- Joins the sleeve on a trumpet valve's lower slide port, where air returns from the slide, to an outer slide tube that lies lower and further left.
- Datum: centre of the sleeve's outer face; x toward the bell, y up, z to the player's right.
- Sleeve: 12.1 mm bore, 4 mm available, its axis level and pointing 73° from x toward the left.
- Slide tube: socket 12.1 mm in bore, 4 mm deep, mouth centred at (-7.9, -15.0, -11.7), the tube running toward -x.
- Keep clear of a 12 mm tube parallel to x, centred at y = -18.5, z = 6.3.
- Both joints are soft-soldered.
- Carries wet breath at 0.2 bar and a slide pull of up to 10 N along x.
- 500 needed yearly.

The two sockets are about 20 mm apart and point in different planes, so the path needs two bends. The first turns 65° downward; after a 3.3 mm straight, the second turns 97° to run toward the player. Both have a 7.5 mm centre-line radius. Drawn tube would not survive that at this diameter, so the elbow is one lost-wax brass casting, 13 mm outside with an 11 mm bore.

Each end is machined to a 12 mm spigot, 4 mm long, with a shoulder that sets its depth. The spigots' bore narrows to 10.4 mm to keep 0.8 mm of wall after cutting, with a short cone behind each shoulder to guide the air. The path passes outside the neighbouring tube with about 5 mm between the surfaces.

CAD program (CadQuery, mm):

```python
"""Lower elbow."""

from math import acos, cos, degrees, radians, sin
import cadquery as cq

X = cq.Vector(1, 0, 0)
Y = cq.Vector(0, 1, 0)
TUBE = 12
BORE = 11
LAP = 4
KNUCKLE, KNUCKLE_R = 13, 7.5  # bends under 1.3 diameters are lost-wax cast with a wall of 1
SPIGOT_BORE, SPIGOT_CONE = 10.4, 0.5  # a cut spigot keeps a wall of 0.8; a cone behind its shoulder leads into it
LOOP_ANGLE = {1: -125, 2: 90, 3: 73}
ELBOW_SPLAY = 65
ELBOW_RUN = 3.3
ELBOW_END = 3


def radial(angle):
    return cq.Vector(cos(radians(angle)), 0, -sin(radians(angle)))


def route(start, heading, *moves):
    """A tube's centre line: a number is a straight, (radius, angle, toward) a bend."""
    at, edges = cq.Vector(start), []
    for move in moves:
        if isinstance(move, tuple):
            radius, angle, toward = move
            side = (toward - heading * heading.dot(toward)).normalized()
            end = at + (heading * sin(radians(angle)) + side * (1 - cos(radians(angle)))) * radius
            edges.append(cq.Edge.makeTangentArc(at, heading, end))
        else:
            edges.append(cq.Edge.makeLine(at, at + heading * move))
        at, heading = edges[-1].endPoint(), edges[-1].tangentAt(1)
    return cq.Wire.assembleEdges(edges)


def ends(path):
    return (
        cq.Plane(path.startPoint(), normal=-path.tangentAt(0)),
        cq.Plane(path.endPoint(), normal=path.tangentAt(1)),
    )


THIRD_WAY = radial(LOOP_ANGLE[3])
ELBOW_TURN = degrees(acos(-THIRD_WAY.x * cos(radians(ELBOW_SPLAY))))


def rod(path, d, bore):
    plane = cq.Plane(path.startPoint(), normal=path.tangentAt(0))
    return cq.Workplane(plane).circle(d / 2).circle(bore / 2).sweep(path, transition="transformed")


def spigot(length=LAP):
    """The end that goes into a sleeve, from its shoulder at z = 0."""
    return (
        cq.Workplane("XZ")
        .polyline([
            (BORE / 2, -SPIGOT_CONE),
            (TUBE / 2, -SPIGOT_CONE),
            (TUBE / 2, length),
            (SPIGOT_BORE / 2, length),
            (SPIGOT_BORE / 2, 0),
        ])
        .close()
        .revolve(360, (0, 0), (0, 1))
    )


path = route(
    (0, 0, 0),
    THIRD_WAY,
    0.5,
    (KNUCKLE_R, ELBOW_SPLAY, -Y),
    ELBOW_RUN,
    (KNUCKLE_R, ELBOW_TURN, -X),
    ELBOW_END,
)

result = rod(path, KNUCKLE, BORE)
for end in ends(path):
    result = result.union(cq.Workplane(obj=spigot().val().moved(end.location)))
```
